A diagonal brace keeps a workbench leg open by hooking on this piece, which stands across the leg. The leg is an aluminium tube with 2 mm walls. From the inside of its far wall, taken as zero, the near wall lies at 46 to 48 mm, and its hole can be drilled to suit. The far wall has a 5.5 mm hole for an M5 screw from outside. The brace, a 3 mm steel strip, lies at 53 to 56 mm; its tapered notch wedges on a 6 mm round. Beyond the strip, a sliding latch bolt presses on a 9 mm round, which also keeps the strip from slipping off. The latch's cover begins at 60.4 mm. The brace pushes and pulls with up to 860 N across the axis, and is hooked on at every set-up. We need 20,000 a year, protected against damp.

Round all over, with a neck and a tapped end, the stud is a turned part: free-cutting steel 11SMnPb30, zinc plated. It is made from 10 mm bright bar, whose drawn surface stays as the body, so only the two ends are machined.

It is 59.5 mm long, 0.9 mm short of the cover. The neck is 6 mm in diameter and 4 mm wide, which gives the strip 0.5 mm on each side. Chamfers of 0.5 mm on both shoulders lead the strip in.

At the neck's root, 860 N × 2 mm = 1.7 Nm makes 81 MPa. The near wall takes 860 × 54.5 / 47 = 1,000 N on 10 × 2 mm, or 50 MPa, which aluminium bears. The M5 thread is 11 mm deep in a 14 mm pilot hole, and its screw pulls the flat end hard against the far wall, so the stud is held at both walls.

The model, in CadQuery:

```python
"""Latch stud. Stands on its tapped end; chamfers lead the brace into the neck."""

import cadquery as cq

WIDTH = 750
RAIL_WALL = 1.6
WEB = 8.4
BRACE_SLEEVE, BRACE_WASHER = (5, 10, 40), (5.5, 18, 2)  # a threaded spacer, screwed to the web, and the washer on which the brace turns
LEG_Y = 290
OUTER = (25, 50)
WELDED_WALL = 2
BRACE_T = 3
BRACE_Y = WIDTH / 2 - WEB - RAIL_WALL - BRACE_SLEEVE[2] - BRACE_WASHER[2] - BRACE_T / 2
STUD_D, STUD_NECK, STUD_HEAD, STUD_HEAD_T, STUD_PLAY, STUD_LEAD = 10, 6, 9, 3, 0.5, 0.5  # the brace lies in the stud's neck
STUD_THREAD, STUD_PILOT = (5, 11), (4.2, 14)  # M5 in its end; diameter and depth

OUTER_BORE = [size - 2 * WELDED_WALL for size in OUTER]
STUD_Y = LEG_Y - OUTER_BORE[1] / 2  # the stud's end seats on the leg's inner wall
STUD_BODY, STUD_GROOVE = BRACE_Y - BRACE_T / 2 - STUD_PLAY - STUD_Y, BRACE_T + 2 * STUD_PLAY
STUD_L = STUD_BODY + STUD_GROOVE + STUD_HEAD_T

r, neck, head, c, under = STUD_D / 2, STUD_NECK / 2, STUD_HEAD / 2, STUD_LEAD, STUD_L - STUD_HEAD_T
stud = (
    cq.Workplane("XZ")
    .polyline([(0, 0), (r, 0), (r, STUD_BODY - c), (r - c, STUD_BODY), (neck, STUD_BODY), (neck, under), (head - c, under), (head, under + c),
               (head, STUD_L - c), (head - c, STUD_L), (0, STUD_L)])
    .close()
    .revolve(360, (0, 0, 0), (0, 1, 0))
    .faces("<Z").workplane().hole(*STUD_THREAD)
    .faces("<Z").workplane().hole(*STUD_PILOT)
)

result = stud
```
